- Grips an airbrush's needle and slides with it, 2.2 mm back from rest. A spring returns it.
- Datum: the floor of a 6.5 mm chamber, where the tube rests. Distances run backward.
- A case, screwed home, starts at 6.7 mm, and its nose must end the travel. It can be backed out 2.4 mm for a lighter pull. Its bore is 5.0 mm to 29.7 mm, then 3.6 mm to 31.7 mm.
- Spring: 4.8 mm outside, 3.9 mm inside, 15.7 mm long at rest. Its rear end is at 29.7 mm.
- A rocker strip, 3.1 mm wide, pushes from the front. It leans 25° forward, is pivoted 3.1 mm below the axis, and must push 2.5 mm above it. It should also keep the tube from turning.
- Needle: 1.2 mm wire, fed in from behind and clamped by a nut with an M3.5 x 0.35 thread and, 5.5 mm inside, a 2.4 mm round edge.
- Worst push: 89 N. A stop screw behind the nut can end the travel early, and the push then goes through the whole tube to the nut.
- 15,000 a year.

Everything here is coaxial, so the tube is turned from brass and nickel-plated. Its outside steps down to suit its guides, each with 0.05 mm a side: 6.4 mm in the chamber, then 4.9 and 3.5 mm in the case. The flange is 4.5 mm long, so it meets the case after 2.2 mm. The spring stands on a shoulder at 14 mm.

A notch 3.3 mm wide is milled across the front face at 28°. That is 3° steeper than the rocker, so only the notch's upper edge is pushed. Its sides stop the tube from turning while the nut is tightened.

The tail is a collet: a cone from 3 to 2.1 mm and a 0.4 mm slit, 11 mm long. The nut's edge closes it on the needle. Only the last 13.5 mm is bored to 1.25 mm; the rest is 2.4 mm, which spares a very deep small drilling.

The 89 N push, 2.5 mm off centre, gives 89/5.1 + 222/3.3 = 85 MPa ahead of the slit.

The model, in FreeCAD:

```python
"""Chuck tube."""

from math import radians, tan

import FreeCAD as App
import Part
from FreeCAD import Vector


def band(d, start, end, edge=0.2):
    """The corners of a collar with chamfered edges."""
    return [(d - 2 * edge, start), (d, start + edge), (d, end - edge), (d - 2 * edge, end)]


def stud(d, pitch, tip, shoulder):
    """The corners of a male thread from its shoulder to its chamfered tip."""
    lead = 0.7 * pitch
    return [(d, shoulder), (d, tip - lead), (d - 2 * lead, tip)]


def core(d, pitch):
    """The tapping hole of a female thread."""
    return round((d - pitch) * 20) / 20


def slope(angle):
    return tan(radians(angle))


BARREL_D = 11
PLAY = 0.05
NEEDLE_D = 1.2
CHAMBER_D = core(7, 0.5)
SLOT_W = 3.3
ROCKER_LEAN = 25
TUBE_L, TUBE_D, TUBE_SHOULDER, FLANGE_L = 42, 3.5, 14, 4.5
NOTCH_UP, NOTCH_SLANT = 2.5, ROCKER_LEAN + 3  # the rocker pushes only the notch's upper edge
CASE_BORE_D = 5
COLLET_L = 2.2
COLLET_TIP_D = 2.1
SLIT_W = 0.4
SLIT_L = 11
TUBE = [*band(CHAMBER_D - 2 * PLAY, 0, FLANGE_L), (CASE_BORE_D - 2 * PLAY, FLANGE_L), (CASE_BORE_D - 2 * PLAY, TUBE_SHOULDER),
        *stud(TUBE_D, 0.35, TUBE_L - COLLET_L, TUBE_SHOULDER), (COLLET_TIP_D, TUBE_L)]
TUBE_BORES = [(2.4, 0, 28.5), (NEEDLE_D + PLAY, TUBE_L, 28.5)]  # diameter, start, end of the full diameter


def turned(outline):
    """Revolves an outline about Z."""
    points = [Vector(d / 2, 0, z) for d, z in outline]
    face = Part.Face(Part.makePolygon(points + points[:1]))
    return face.revolve(Vector(0, 0, 0), Vector(0, 0, 1), 360)


def drill(d, start, end, point=118):
    tip = d / 2 / slope(point / 2) * (1 if end > start else -1)
    return turned([(0, start), (d, start), (d, end), (0, end + tip)])


tube = turned([(0, 0), *TUBE, (0, TUBE_L)])
for bore in TUBE_BORES:
    tube = tube.cut(drill(*bore))

notch = Part.makeBox(2 * BARREL_D, SLOT_W, BARREL_D, Vector(-BARREL_D, -SLOT_W / 2, -BARREL_D))
notch.rotate(Vector(0, 0, 0), Vector(0, 1, 0), NOTCH_SLANT)
notch.translate(Vector(NOTCH_UP, 0, 0))

slit = Part.makeBox(BARREL_D, SLIT_W, 2 * SLIT_L, Vector(-BARREL_D / 2, -SLIT_W / 2, TUBE_L - SLIT_L))

result = tube.cut(notch).cut(slit).removeSplitter()
Part.show(result)
```
